Dust must stay out of an electrical cabinet whose door lies flush in its front. Each upright side of the opening needs a piece for the door's seal to press on; one design for both sides, 400 a year.

Let u be the distance from the opening's edge, positive away from the opening, and v the depth behind the cabinet's outer face.
- Front sheet: steel, v = 0 to 1.5, u above 0. The opening is 592 mm high.
- Door: a pan whose rim ends at v = 14, at u = -2.5 to -4.
- Seal: self-adhesive foam 9 mm wide and 3 thick, to be pressed to 2.
- Latch, on one side: its tongue reaches to u = -5 and pulls forward on whatever lies at v = 17.5.
- A similar piece crosses above, its web 1 mm above the opening's top edge.

Only hand forces act. The bottom may stay open.

The seal needs a face at v = 16, where the door's rim presses the foam from 3 to 2 mm. The piece itself has to be fixed behind the front sheet, at v = 1.5. A Z-section joins the two depths with two bends.

It is 1.5 mm DC01, like the sheet it is spot-welded to. The front flange laps that sheet by 14 mm, room enough for the welds. The web stands 1 mm back from the opening's edge, so it never narrows the door's gap.

The lip reaches in to u = -18. The foam takes 9 mm of it, under the door's rim. The lip's width also lets the latch's tongue hook 13 mm behind it, and its back face lies at v = 17.5 as the latch asks. No separate keeper is needed.

The section is the same from end to end, so the piece turns over to serve the other side. It is 589 mm long: it meets the upper piece and ends 4 mm above the opening's lower edge.

Hands reach in past the lip to the electrics, and cut edges left square would be sharp enough to hurt them. The lip's free edge and both ends of the piece therefore have a 0.3 mm edge break.

CAD program (FreeCAD, mm):

```python
"""Door jamb."""

import FreeCAD as App
import Part
from FreeCAD import Vector

SHEET_T, SHEET_R = 1.5, 1.5
EDGE_BREAK = 0.3  # on cut edges that a hand meets
DOOR_FLANGE = 14
JAMB_LAP = 14
JAMB_LIP = 18
JAMB_SET = 1
JAMB_L = 589
GASKET_T = 3
GASKET_SQUEEZE = 1
JAMB_Y = DOOR_FLANGE + GASKET_T - GASKET_SQUEEZE


def jamb_section():
    """0 is the edge of the door opening."""
    near = [(-JAMB_LIP, JAMB_Y), (JAMB_SET, JAMB_Y), (JAMB_SET, SHEET_T), (JAMB_SET + JAMB_LAP, SHEET_T)]
    far = [
        (-JAMB_LIP, JAMB_Y + SHEET_T),
        (JAMB_SET + SHEET_T, JAMB_Y + SHEET_T),
        (JAMB_SET + SHEET_T, 2 * SHEET_T),
        (JAMB_SET + JAMB_LAP, 2 * SHEET_T),
    ]
    points = [Vector(x, y, -JAMB_L / 2) for x, y in near + far[::-1]]
    return Part.Face(Part.makePolygon(points + points[:1]))


def round_bends(shape, corners, radius):
    """Rounds the lengthwise edges through corners (x, y)."""
    middles = [Vector(x, y, 0) for x, y in corners]
    edges = [e for e in shape.Edges if any((e.CenterOfMass - m).Length < 1e-6 for m in middles)]
    return shape.makeFillet(radius, edges)


jamb = jamb_section().extrude(Vector(0, 0, JAMB_L))

# Inside and outside of the two bends
jamb = round_bends(jamb, [(JAMB_SET, JAMB_Y), (JAMB_SET + SHEET_T, 2 * SHEET_T)], SHEET_R)
jamb = round_bends(jamb, [(JAMB_SET + SHEET_T, JAMB_Y + SHEET_T), (JAMB_SET, SHEET_T)], SHEET_R + SHEET_T)

# Both ends, and the lip's free edge
jamb = jamb.makeChamfer(EDGE_BREAK, [
    e for e in jamb.Edges
    if abs(abs(e.CenterOfMass.z) - JAMB_L / 2) < 1e-6 or abs(e.CenterOfMass.x + JAMB_LIP) < 1e-6
])

result = jamb
Part.show(result)
```
